- Closes the gear case of a robot's swinging wheel arm and carries its outer pivot. One design must fit left and right arms, which mirror in v.
- Datum: motor face w=0, outward +w; u from pivot to axle; mm.
- Case: rim w 13.4, outline radius 14.6 round u 0 to 39.5, cavity radius 12.95. Screws 2.2 at (−10.8,0), (18.75,±11.8), (55.5,0).
- Gear pins Ø2 at u 12.5 and 25, ending at w 14.9; gear hubs end at w 13.2.
- Axle at u 39.5: sintered bush 3x6x4 from w 13.4, journal end w 17.2. Its gear's face is at w 12.5; it may be touched only outside radius 2.5, with 0.2 of play.
- Pivot: fixed saddle, radius 4.1, w 16.1–19.3, at u 0.
- An upper stop meets the rim, radius 14.9 about the axle.
- Load 12 N at the wheel, centred at w −8. The axle's other bush, in the case, is centred at w 3.3.
- 200,000 yearly; dust and hair.

The wheel overhangs the case, so the outer bush bears a reaction nearly as large as the load: 12 × 11.3 / 12.1 = 11 N, with the bushes' middles 12.1 mm apart. The 2.4 mm plate therefore rises into a boss 9.2 mm across, which leaves 1.6 mm round the bush. Its outer end is closed against dust.

A ring of radius 3.6 to 4.8 stands inward to w 12.7 and takes the axle gear's thrust, clear of the gear's middle. The two pin holes are blind and support the pins' ends.

The 8 mm pivot is part of the lid and cored to a wall of about 1.8 mm, so it cools without a sink mark. Low lips at both rounded ends locate the lid in the case. The rim stands 0.3 mm proud of the case, so the stop meets the lid alone.

All features are symmetrical in v, so one injection mould in ABS serves both arms.

The model, in CadQuery:

```python
"""Gear lid."""

import cadquery as cq

DRAFT = 0.6
MODULE = 0.5
PINION_TEETH = 10
STAGE_TEETH = 40
AXLE_TEETH = 48
PIN_D = 2
JOURNAL_BUSH = (3, 6, 4)
BUSH_GRIP = 0.005
STAGE = MODULE * (PINION_TEETH + STAGE_TEETH) / 2
ARM = 2 * STAGE + MODULE * (PINION_TEETH + AXLE_TEETH) / 2
CASE_X = 103
CASE_R = 14.6
CASE_PLATE = 2.4
CASE_DEPTH = 13.4
TRUNNION_D, TRUNNION_X = 8, 120.7
EAR_U, EAR_R = 55.5, 2.6
CASE_SCREWS = [(-10.8, 0), (1.5 * STAGE, 11.8), (1.5 * STAGE, -11.8), (EAR_U, 0)]
END_PLAY = 0.2
AXLE_THRUST_RING = (3.6, 4.8)

CENTRE = [(0, 0)]


def level(z):
    return cq.Workplane("XY", origin=(0, 0, z))


def stadium(x0, x1, r, z0, z1):
    return level(z0).center((x0 + x1) / 2, 0).slot2D(x1 - x0 + 2 * r, 2 * r).extrude(z1 - z0)


def turn(points):
    """An (r, z) outline revolved about the Z axis."""
    return cq.Workplane("XZ").polyline(points).close().revolve(360, (0, 0, 0), (0, 1, 0))


def post(places, z0, z1, d, draft=DRAFT):
    """Round posts or cored holes, d across at z0 and narrowing toward z1."""
    return level(z0).pushPoints(places).circle(d / 2).extrude(z1 - z0, taper=draft)


def bore(places, z0, z1, d, lead=0.3):
    """Holes with a lead-in chamfer at z0."""
    hole = turn([(0, z0), (d / 2 + lead, z0), (d / 2, z0 + lead), (d / 2, z1), (0, z1)]).val()
    return cq.Workplane("XY").pushPoints(places).eachpoint(lambda loc: hole.moved(loc), combine=False)


def hoop(places, r0, r1, z0, z1):
    return level(z0).pushPoints(places).circle(r1).circle(r0).extrude(z1 - z0)


GEAR_PINS = [(STAGE, 0), (2 * STAGE, 0)]
LID_TOP = CASE_DEPTH + CASE_PLATE
AXLE_WHEEL = (9.9, 12.5)

lid = stadium(0, ARM, CASE_R + 0.3, CASE_DEPTH, LID_TOP)
lid = lid.union(stadium(ARM + CASE_R, EAR_U, EAR_R - 0.2, CASE_DEPTH, LID_TOP))

# a lip at each end locates the lid in the case
lip = (
    hoop([(ARM, 0), (0, 0)], CASE_R - 2.75, CASE_R - 1.75, CASE_DEPTH - 0.5, CASE_DEPTH)
    .cut(cq.Workplane("XY").box(ARM, 2 * CASE_R, LID_TOP, centered=(False, True, False)))
    .cut(post(CASE_SCREWS[:1], 0, LID_TOP, 5.6, draft=0))
)
lid = lid.union(lip)

r, end = TRUNNION_D / 2, TRUNNION_X - CASE_X + 2.2
trunnion = turn([(0, LID_TOP), (r + 0.02, LID_TOP), (r - 0.02, end - 0.4), (r - 0.4, end), (0, end)])
lid = lid.union(trunnion).cut(post(CENTRE, CASE_DEPTH, LID_TOP + 2.5, TRUNNION_D - 3.6))

# the seat that a bush is pressed into until it is flush
lid = lid.union(post([(ARM, 0)], LID_TOP, CASE_DEPTH + JOURNAL_BUSH[2] + 1.2, JOURNAL_BUSH[1] + 3.2))
lid = lid.cut(bore([(ARM, 0)], CASE_DEPTH, CASE_DEPTH + JOURNAL_BUSH[2], JOURNAL_BUSH[1] * (1 - BUSH_GRIP)))

# takes the axle gear's thrust, outside its gate
lid = lid.union(hoop([(ARM, 0)], *AXLE_THRUST_RING, AXLE_WHEEL[1] + END_PLAY, CASE_DEPTH))

lid = lid.union(post(GEAR_PINS, LID_TOP, LID_TOP + 0.5, 4.6))
lid = lid.cut(bore(GEAR_PINS, CASE_DEPTH, LID_TOP - 0.5, PIN_D + 0.05))
lid = lid.cut(bore(CASE_SCREWS, CASE_DEPTH, LID_TOP, 2.4))

result = lid
```
